Under a heat press's sprung bed, this part takes the 5 kN pressing force down to a steel deck. It hangs from a carrier plate whose underside stands 84 mm above the deck with the bed raised. After the bed has sunk 2 mm, it must land. It moves up and down through a 118.3 mm round opening in the drawer. Inside it there must be room for a 60 mm sleeve. Two screws reach that sleeve from outside: an M10 rod from the front, 32 mm below the carrier, and an M8 screw from the left, 37 mm below. The force stays within 6 mm of the centre. 400 a year.

A short, wide tube suits this best: it is stable on the deck and leaves its middle free for the sleeve. I saw it from 114.3 x 10 mm steel tube, S235, drill it, weld it under the carrier and powder-coat it.

The length is 82 mm, so it hangs 2 mm above the deck until the press closes. The wall's area is about 3,280 mm², and 5 kN puts only 1.5 MPa on it. The 57 mm radius matters more. The force acts within 6 mm of the centre, well inside the rim, so the bed does not tip on its support.

In the drawer's opening it has 2 mm all round. The bore of 94.3 mm clears the sleeve by 17 mm. An 11 mm hole in front and a 9 mm hole on the left let the two screws pass without touching, so they clamp only on the sleeve.

The part in FreeCAD (millimetres):

```python
"""Support. Its foot is at z = 0 and the carrier's underside at z = 82; +x is the front, -y the left.

The heights in the constants count from the surface that the press stands on.
"""

import FreeCAD as App
import Part
from FreeCAD import Vector

PLATE_T = 8
DECK_Z = 118
SINKING = 2
SUPPORT_D, SUPPORT_WALL, SUPPORT_Z = 114.3, 10, DECK_Z + SINKING
BED_Z = 218
CARRIER_Z = BED_Z - 2 * PLATE_T
LOCK_Z = 170
CLAMP_Z = 165


def make_ring(outer, inner, height):
    return Part.makeCylinder(outer / 2, height).cut(Part.makeCylinder(inner / 2, height))


outer = SUPPORT_D
inner = SUPPORT_D - 2 * SUPPORT_WALL
foot = SUPPORT_Z
lock_hole = 11
clamp_hole = 9

lock_cut = Part.makeCylinder(
    lock_hole / 2, outer, Vector(0, 0, LOCK_Z - foot), Vector(1, 0, 0)
)
clamp_cut = Part.makeCylinder(
    clamp_hole / 2, outer, Vector(0, 0, CLAMP_Z - foot), Vector(0, -1, 0)
)

tube = make_ring(outer, inner, CARRIER_Z - foot).cut(lock_cut).cut(clamp_cut)

result = tube
Part.show(result)
```
